- Outer half of a toy robot's forearm; it joins elbow to hand. Same piece left and right, 400,000 a year.
- Datum: the elbow axis, at the middle of the upper arm. Distances are forward and outboard.
- The upper arm reaches 2.15 mm outboard. From it a 3.6 mm pin runs out to 4.4 mm, on which the forearm turns.
- An inner cheek closes the forearm at 0 outboard, from 4.2 to 15.4 mm forward, 9.6 mm wide. It has a 1.8 mm pin, 2.5 mm long, at 9.8 mm forward, and supplies the elbow's friction.
- The hand swings at 21.4 mm forward, 1.2 mm outboard, on a cross axis. Its clip is 2.8 mm thick with a 3.01 mm seat and 2.9 mm throat, and snaps on with up to 23 N.
- No payload. The maker prefers moulds without slides.

This is an open ABS shell, moulded with its hollow toward the cheek and 1.5 mm side walls.

The hand's clip needs a bar, so a 3.1 mm bar crosses a 3.1 mm slot in the nose and leaves the clip 0.15 mm on each side. The mould parts through the bar, and the slot widens both ways from there, so no slide is needed. Snapping the hand on bends the bar with about 23 x 3.1 / 4 = 18 N mm, or 6 MPa.

The elbow hub is 11.2 mm across and starts 0.15 mm from the upper arm. Its blind bore is 3.8 mm and turns freely, since the cheek does the gripping. A socket with three crush ribs takes the cheek's pin.

Two shallow grooves mark the outside.

Between the box and the nose, a line about 0.3 mm wide and 0.6 mm deep also crosses the outside. The neck under it rises to 4.3 mm outboard to keep it so shallow. With a neck of 3 mm it would be a slit 1.9 mm deep, and the thin steel blade that forms it would soon bend or break.

The part in build123d (millimetres):

```python
"""Forearm, about the elbow axis at the middle of the upper arm: forward is -y, outboard is +z."""

import math
from build123d import *

DRAFT, LEAST_DRAFT = 1.0, 0.6
LEAD = 0.3  # lead-in chamfer
PLAY = 0.2  # running fit, on the diameter
CRUSH, SLIP, CRUSH_RIB, CRUSH_RIBS = 0.2, 0.1, 0.5, 3  # a socket is SLIP over its peg and its ribs CRUSH under it; their size and number
ROOT = 0.5  # a feature or a cut starts this far inside its neighbour
FAR = 30  # a cut that runs out of the piece ends here
BAR_D = 3.1  # clip bars and pegs
DOWEL_D = 1.8
SOCKET_L = 3.0
DOWEL_BOSS_D = 4.0
ELBOW_GAP = 2.3
ELBOW_PIN_D = 3.6
ELBOW_PIN_ENDS = (4.4, -4.3)
ELBOW_D, FOREARM_W, FOREARM_OUT, FOREARM_IN = 11.2, 9.6, 6.5, 4.3
FOREARM_BOX = (-15.4, -4.2)
FOREARM_SIDE = [(7, 2.3), (7, 6.5), (-6, 6.5), (-14, 5.3, 10), (-21.4, 3.3, 5), (-27, 0.9), (-27, -2.2), (-24, -FOREARM_IN), (-15.6, -FOREARM_IN), (-15.6, 0), (-4.2, 0), (-4.2, 2.3)]  # y, z
FOREARM_NOSE = [(-5.3, -15.6, 0.6), (-5.3, -24, 3), (-3.4, -26.4, 1), (3.4, -26.4, 1), (5.3, -24, 3), (5.3, -15.6, 0.6)]
FOREARM_WAIST, FOREARM_NECK, FOREARM_EDGE = 4.5, (3, 4.3), 0.8  # half width at hub and neck; length and height of the neck, which keeps the line above it shallow
FOREARM_DOWEL_Y = -9.8
FOREARM_WALL = 1.5
FOREARM_HOLLOW_H = 3.7
FOREARM_GROOVES, FOREARM_GROOVE_W = [(-1.2, -3.2, 5.9), (-9.5, -14.2, 4.8)], 1.3  # from y, to y, floor
WRIST_Y, WRIST_Z, WRIST_SLOT_W, WRIST_SLOT_END = -21.4, 1.2, 3.1, -16.9


def polar(length, angle, start=(0, 0)):
    return start[0] + length * math.cos(math.radians(angle)), start[1] + length * math.sin(math.radians(angle))


def bearing(a, b):
    return math.degrees(math.atan2(b[1] - a[1], b[0] - a[0]))


def turned(points, angle, about=(0, 0)):
    """The outline turned about the origin, then moved to about."""
    return [(*polar(math.hypot(*p[:2]), bearing((0, 0), p) + angle, about), *p[2:]) for p in points]


def oblong(x0, x1, y0, y1, radius=0):
    return [(x0, y0, radius), (x1, y0, radius), (x1, y1, radius), (x0, y1, radius)]


def centred(size, radius=0, at=(0, 0)):
    return oblong(at[0] - size[0] / 2, at[0] + size[0] / 2, at[1] - size[1] / 2, at[1] + size[1] / 2, radius)


def slot(a, b, width):
    half = width / 2
    return turned(oblong(-half, math.dist(a, b) + half, -half, half, half), bearing(a, b), a)


def section(points, z=0, inset=0):
    """The outline as a face at height z, moved inward by inset, with its corners rounded."""
    spots = [Vector(p[0], p[1], z) for p in points]
    ways = [(b - a).normalized() for a, b in zip(spots, spots[1:] + spots[:1])]
    hand = math.copysign(1, sum(a.cross(b).Z for a, b in zip(spots, spots[1:] + spots[:1])))
    arcs = []
    for k, point in enumerate(points):
        come, go = ways[k - 1], ways[k]
        corner = spots[k] + Vector(0, 0, hand).cross(come + go) * (inset / (1 + come.dot(go)))
        turn = math.atan2(come.cross(go).Z, come.dot(go))
        radius = max(point[2] - inset * math.copysign(1, hand * turn), 0.15) if point[2:] and point[2] and abs(turn) > 1e-3 else 0
        run = radius * math.tan(abs(turn) / 2)
        arcs.append((corner - come * run, come, corner + go * run))
    edges = []
    for (start, way, end), (onward, _, _) in zip(arcs, arcs[1:] + arcs[:1]):
        if (end - start).length > 1e-6:
            edges.append(Edge.make_tangent_arc(start, way, end))
        if (onward - end).length > 1e-6:
            edges.append(Edge.make_line(end, onward))
    return Face(Wire(edges))


ADD, CUT, KEEP = Mode.ADD, Mode.SUBTRACT, Mode.INTERSECT


def taper(height, draft=DRAFT):
    return abs(height) * math.tan(math.radians(draft))


def tiered(points, tiers, mode=ADD, plane=Plane.XY):
    """A ruled loft through the tiers."""
    loft([plane * section(tier[2] if tier[2:] else points, tier[0], tier[1]) for tier in tiers], ruled=True, mode=mode)


def pad(points, z0, z1, mode=ADD, edge=0, draft=DRAFT, inset=0):
    """A drafted extrusion that narrows from z0 to z1, with a chamfer there."""
    slim = inset + taper(z1 - z0, draft)
    end = [(z1 - math.copysign(edge, z1 - z0), slim), (z1, slim + edge)] if edge else [(z1, slim)]
    tiered(points, [(z0, inset), *end], mode)


def double_pad(points, z0, parting, z1, mode=ADD, edge=0):
    """An extrusion that narrows both ways from the parting."""
    low, high = taper(parting - z0), taper(z1 - parting)
    tiers = [(z0, low + edge), (z0 + edge, low), (parting, 0), (z1 - edge, high), (z1, high + edge)]
    tiered(points, tiers if edge else tiers[1:-1], mode)


def waisted_cut(points, z0, parting, z1):
    """An opening that widens both ways from the parting."""
    tiered(points, [(z0, -taper(parting - z0)), (parting, 0), (z1, -taper(z1 - parting))], CUT)


def plate(points, z0, z1, mode=ADD, plane=Plane.XY):
    """A straight extrusion, for low walls and side profiles."""
    extrude(plane * section(points, z0), z1 - z0, dir=plane.z_dir, mode=mode)


def across(points, x0, x1, mode=ADD):
    """A side outline (y, z), extruded along x."""
    plate(points, x0, x1, mode, Plane.YZ)


def lathed(at, profile, mode=ADD, plane=Plane.XY):
    """A profile (radius, z), closed to the axis and revolved at a place."""
    shut = [(0, profile[0][1])] * bool(profile[0][0]) + profile + [(0, profile[-1][1])] * bool(profile[-1][0])
    place = plane.location * Pos(*at)
    revolve(place * (Plane.XZ * section(shut)), Axis.Z.located(place), mode=mode)


def pin(at, d, z0, z1, lead=LEAD, draft=0, mode=ADD, plane=Plane.XY):
    """A round peg from z0 to its chamfered tip at z1."""
    tip = d / 2 - taper(z1 - z0, draft)
    end = [(tip, z1 - math.copysign(lead, z1 - z0)), (tip - lead, z1)] if lead else [(tip, z1)]
    lathed(at, [(d / 2, z0), *end], mode, plane)


def boss(at, d, z0, z1, lead=0, mode=ADD, draft=LEAST_DRAFT):
    """A drafted peg or boss."""
    pin(at, d, z0, z1, lead, draft, mode)


def bar(at, gap, middle=0):
    """A clip bar along x at (y, z), across a gap."""
    pin(at, BAR_D, middle - gap / 2 - ROOT, middle + gap / 2 + ROOT, 0, plane=Plane.YZ)


def bore(at, d, z0, z1, lead=LEAD, draft=0):
    """A hole from its countersunk mouth at z0 to z1."""
    mouth = [(d / 2 + lead, z0), (d / 2, z0 + math.copysign(lead, z1 - z0))] if lead else [(d / 2, z0)]
    lathed(at, [*mouth, (d / 2 - taper(z1 - z0, draft), z1)], CUT)


def socket(at, d, z0, z1, lead=LEAD):
    """A hole from its mouth at z0 to z1, lined with crush ribs that grip a peg of diameter d.

    Only the ribs' points touch the peg. They yield at about 25 N each, which puts some 15 MPa into the boss."""
    bore(at, d + SLIP, z0, z1, lead, LEAST_DRAFT)
    inward, middle = math.copysign(lead, z1 - z0), (d - CRUSH + CRUSH_RIB * math.sqrt(2)) / 2
    for k in range(CRUSH_RIBS):
        angle = 90 + k * 360 / CRUSH_RIBS
        tiered(turned(centred((CRUSH_RIB, CRUSH_RIB)), angle + 45, polar(middle, angle, at)), [(z0 + 1.2 * inward, CRUSH_RIB / 3), (z0 + 2.5 * inward, 0), (z1, 0)])


ORIGIN = (0, 0)


def forearm_box(wall=0):
    return oblong(wall - FOREARM_W / 2, FOREARM_W / 2 - wall, FOREARM_BOX[0] + wall, FOREARM_BOX[1] - wall, 0.6)


def forearm_bridge():
    """From the box to the elbow's hub."""
    return oblong(-FOREARM_WAIST, FOREARM_WAIST, FOREARM_BOX[1] - 2, 0)


with BuildPart() as arm:
    pad(forearm_box(), 0, FOREARM_OUT, edge=FOREARM_EDGE)
    plate(centred((2 * FOREARM_WAIST, FOREARM_NECK[0]), at=(0, FOREARM_BOX[0])), 0, FOREARM_NECK[1])
    pad(forearm_bridge(), ELBOW_GAP, FOREARM_OUT - 0.1, edge=FOREARM_EDGE)
    double_pad(FOREARM_NOSE, -FOREARM_IN, WRIST_Z, FOREARM_OUT, edge=FOREARM_EDGE)
    across(FOREARM_SIDE, -ELBOW_D, ELBOW_D, KEEP)
    lathed(ORIGIN, [(ELBOW_D / 2, ELBOW_GAP), (ELBOW_D / 2 - 0.1, FOREARM_OUT + 0.1, 1)])
    pad(forearm_box(FOREARM_WALL), -ROOT, FOREARM_HOLLOW_H, CUT)
    boss((0, FOREARM_DOWEL_Y), DOWEL_BOSS_D, FOREARM_HOLLOW_H + ROOT, 0)
    socket((0, FOREARM_DOWEL_Y), DOWEL_D, 0, SOCKET_L)
    waisted_cut(oblong(-WRIST_SLOT_W / 2, WRIST_SLOT_W / 2, -FAR, WRIST_SLOT_END), -FOREARM_IN - 1, WRIST_Z, FOREARM_OUT)
    bar((WRIST_Y, WRIST_Z), WRIST_SLOT_W)
    bore(ORIGIN, ELBOW_PIN_D + PLAY, ELBOW_GAP, ELBOW_PIN_ENDS[0] + LEAD)
    for y0, y1, floor in FOREARM_GROOVES:
        plate(slot((0, y0), (0, y1), FOREARM_GROOVE_W), floor, FAR, CUT)

result = arm.part
```
